- Keeps the handles of a hand rivet gun closed in a tool bag.
- Datum: hinge axis in the lower grip's lug, and the middle plane.
- Lug: soft plastic, 11 mm wide above the hinge. On each side a blind hole, 1.6 mm across, runs from 4 mm to 0.5 mm off the middle. A 4 mm wide mouth leads to it.
- Upper grip: 21 mm wide. A groove across its top, for a 1.8 mm round section, lies 36.6 mm from the hinge, leaning 3 degrees forward.
- Load: the grip pushes up with about 4 N. Squeezing lowers it 5.5 mm at the groove, and the lock must then swing back 125 degrees.
- It must stay where it is put when the tool is knocked, and be fitted without tools or extra pieces.
- Damp surroundings. One per tool, 100,000 a year.

With only 4 N to hold, a single loop of 1.8 mm spring steel wire is enough, and a wire former makes it in one go.

The ends point inward and stop 0.7 mm from the middle. They are 0.2 mm thicker than their holes, so the loop turns stiffly and stays put. To fit it, each end must pass the lug's side, 5.5 mm out. That spreads the ends by 2 × 4.8 = 9.6 mm, which spring steel allows, and they snap in.

The legs rise close to the narrow lug, 7 mm from the middle, then widen to 13.5 mm. This leaves 2.1 mm between wire and upper grip on each side. The crossbar sits 36.6 mm up, in the groove.

The loop is flat, so it needs no twisted bends. All bends have a 2.7 mm inside radius, one and a half wire thicknesses. Chrome plating guards against rust.

CAD program (CadQuery, mm):

```python
"""Handle lock."""

import cadquery as cq

LOCK_WIRE = 1.8
LOCK_R = 3.6
LOCK_H = 36.6
LOCK_END = 0.7
LOCK_PATH = [(LOCK_END, 0), (7, 0), (7, 8), (13.5, 16.5), (13.5, LOCK_H)]  # y, z


def mirrored(half):
    return half + [(-u, v) for u, v in half[::-1]]


path = cq.Wire.makePolygon(
    [cq.Vector(0, y, z) for y, z in mirrored(LOCK_PATH)]
).fillet(LOCK_R)

lock = (
    cq.Workplane("XZ", origin=(0, LOCK_END, 0))
    .circle(LOCK_WIRE / 2)
    .sweep(path)
)

result = lock
```
